The carrying handle of a bait boat is a round bar whose two ends lie along sloping plastic walls. Design the piece that ties one end to its wall. Two per boat, 600 a year.

- Bar: 10 mm stainless steel. The last 28 mm are straight, parallel to the wall, with the axis 7.2 mm above its face. A rubber grip, cut to fit at assembly, ends 20.5 mm before the bar's end.
- Wall: 3.8 mm plastic, sloping at 23.5 degrees, with a 5.5 mm hole on the bar's line, 12 mm beyond the bar's end. An M5 x 14 bolt comes from behind through a 2 mm plate and a 1 mm washer.
- The bent bar may be up to 3 mm long or short at each end, and slightly twisted.
- Load: 300 N straight up at each end.
- Wet hands, rain and bait; no sharp edges.

The foot has to hold a bar that never comes out of the bender exactly right. I give it a round socket of 10.1 mm, 23 mm deep, which the bar enters by 20 mm. The foot can slide 3 mm either way and turn until it finds its bolt, and epoxy then locks it.

The body is turned from 16 mm brass bar, 46 mm long, with chamfered ends. A flat milled 7.2 mm from the axis sits on the wall and leaves 2.1 mm of brass under the socket.

The M5 thread starts in that flat, 32 mm from the mouth. It is 9 mm deep, and the bolt uses 7.2 mm of it. The hole is blind, so the top stays smooth and dry.

Of the 300 N, 275 N pull square to the wall. At the mouth they pry the foot about its heel: 275 x 44.5 / 12.5 gives about 1 kN in the bolt, well within an M5. The 14 mm of foot behind the bolt keep that figure down.

CAD program (CadQuery, mm):

```python
"""Handle foot. The origin is the middle of the socket's mouth; z runs along the bar's axis toward the bolt, and the wall's face lies at y = -7.2."""

import cadquery as cq

GLUE_GAP = 0.1
BAR_D = 10
BAR_END, BAR_SLACK, BAR_CHAMFER = 20, 3, 0.5  # each foot slides 3 mm either way on its plain end and turns freely, so that it finds its bolt
FOOT_D, FOOT_LENGTH, FOOT_FLAT, FOOT_BOLT = 16, 46, 7.2, 32


def turned(*profile):
    """A half section (radius, z) revolved about z."""
    return cq.Workplane("XZ").polyline(profile).close().revolve(360, (0, 0, 0), (0, 1, 0))


def bore(diameter, depth):
    """A drilled hole from the origin along -z, with the drill's point."""
    radius = diameter / 2
    return turned((0, 1), (radius, 1), (radius, -depth), (0, -depth - 0.6 * radius))


FOOT_SOCKET, FOOT_BOLT_TAP = (BAR_D + GLUE_GAP, BAR_END + BAR_SLACK), 9

r = FOOT_D / 2
foot = turned((0, 0), (r - 0.5, 0), (r, 0.5), (r, FOOT_LENGTH - 1.5), (r - 1.5, FOOT_LENGTH), (0, FOOT_LENGTH))
foot = foot.cut(
    cq.Workplane("XY")
    .box(FOOT_D, FOOT_D, FOOT_LENGTH, centered=(True, False, False))
    .translate((0, -FOOT_FLAT - FOOT_D, 0))
)

socket = FOOT_SOCKET[0] / 2
foot = foot.cut(bore(*FOOT_SOCKET).rotate((0, 0, 0), (1, 0, 0), 180))
foot = foot.cut(turned((0, 0), (socket + BAR_CHAMFER, 0), (socket, BAR_CHAMFER), (0, BAR_CHAMFER)))

bolt = (0, -FOOT_FLAT, FOOT_BOLT)
foot = foot.cut(bore(4.2, FOOT_BOLT_TAP + 5 / 3).rotate((0, 0, 0), (1, 0, 0), 90).translate(bolt))
foot = foot.cut(cq.Workplane("XZ", origin=bolt).circle(5 / 2).extrude(-FOOT_BOLT_TAP))

result = foot
```
